- Connects a truck's steering yoke to a bought handle head. The operator steers with it and tips it back by 70°.
- Datum: the 16 mm hinge pin, arm upright. The yoke's ears measure 62 over their outer faces, with a 3 mm washer outside each; their front edge lies 28 from the pin and is the stop. An 8 mm doubler, welded to the arm's front face from 24 below the pin to 36 above, backs the wall at this stop. A yoke plate lies 45 below the pin.
- Gas spring: 400 N, on an 8 mm pin 170 above the hinge; its eye is 68.4 long.
- Head: tang 68.6 wide, an M6 thread in each side at 240; it sits on the arm's end at 260.
- A position switch lies inside on the right, with M4 threads 76 up, 1 ahead of and 13 behind the hinge line.
- A cable runs up inside and must stay reachable.
- Steering twists it with 40 N m; 200 a year.

Ears, gas spring, switch and cable all sit inside the arm, which suggests a channel that is open toward the operator. It is 3 mm S235, laser-cut and bent twice, 75 wide outside and 69 inside, so it takes the ears with their washers and the head's tang.

The front wall's inner face lies 28 from the pin and lands on the ears as the stop. The flanks are 70 deep low down and taper to 51 at the head. At that end, as an open section, 40 N m of steering makes 78 MPa.

Below the hinge the rear corners are cut back. A square corner would reach 46 mm from the pin and strike the yoke plate, which is 45 away; the cut keeps that corner within 31.

The hinge and gas-pin holes are reamed in line through both flanks. The hinge turns freely, and the 8 mm pin is a press fit at 7.97.

CAD program (CadQuery, mm):

```python
"""Tiller arm. z runs up the arm from the hinge, y from its front face to the rear."""

import cadquery as cq

TILLER_W, TILLER_T, TILLER_LENGTH, TILLER_DEEP = 75, 3, 260, (70, 51)
TILLER_WINDOW = 42
EAR_R = 28
GAS_HIGH = 170
GAS_PIN_SEAT = 7.97
TILLER_SWITCH = (6, 56)
FREE = {3: 3.4, 4: 4.5, 5: 5.5, 6: 6.6, 8: 9, 10: 11, 12: 13.5, 14: 15.5, 16: 17.5}
ROLLER_SWITCH_SCREWS = [(-7, -20), (7, -20)]  # across it, and from its face


def channel(width, height, thickness, radius, z0, z1):
    """A U that opens toward +y, with its back on the x axis and the given inner bend radius."""
    outside = (
        cq.Workplane("XY", origin=(0, 0, z0))
        .box(width, height, z1 - z0, centered=(True, False, False))
        .edges("|Z and <Y")
        .fillet(radius + thickness)
    )
    inside = (
        cq.Workplane("XY", origin=(0, thickness, z0))
        .box(width - 2 * thickness, height - thickness, z1 - z0, centered=(True, False, False))
        .edges("|Z and <Y")
        .fillet(radius)
    )
    return outside.cut(inside)


TILLER_FRONT = EAR_R + TILLER_T  # from the hinge to the arm's front face
HEAD_SCREW_S = TILLER_LENGTH - 20
TILLER_SWITCH_SCREWS = [(TILLER_FRONT + TILLER_SWITCH[0] + u, TILLER_SWITCH[1] - v) for u, v in ROLLER_SWITCH_SCREWS]

half = TILLER_W / 2
flank = (
    cq.Workplane("YZ")
    .polyline([
        (0, -24),
        (0, TILLER_LENGTH),
        (TILLER_DEEP[1], TILLER_LENGTH),
        (TILLER_DEEP[0], TILLER_WINDOW),
        (TILLER_FRONT + 20, -24),
    ])
    .close()
    .extrude(half, both=True)
    .faces("<Z")
    .edges(">Y")
    .fillet(12)
)

part = channel(TILLER_W, TILLER_DEEP[0], TILLER_T, 3, -24, TILLER_LENGTH).intersect(flank)
for size, along in ((16.03, 0), (GAS_PIN_SEAT, GAS_HIGH), (FREE[6], HEAD_SCREW_S)):
    part = part.cut(
        cq.Workplane("YZ").moveTo(TILLER_FRONT, along).circle(size / 2).extrude(half, both=True)
    )
part = part.cut(
    cq.Workplane("YZ").pushPoints(TILLER_SWITCH_SCREWS).circle(FREE[4] / 2).extrude(-half)
)

result = part
```
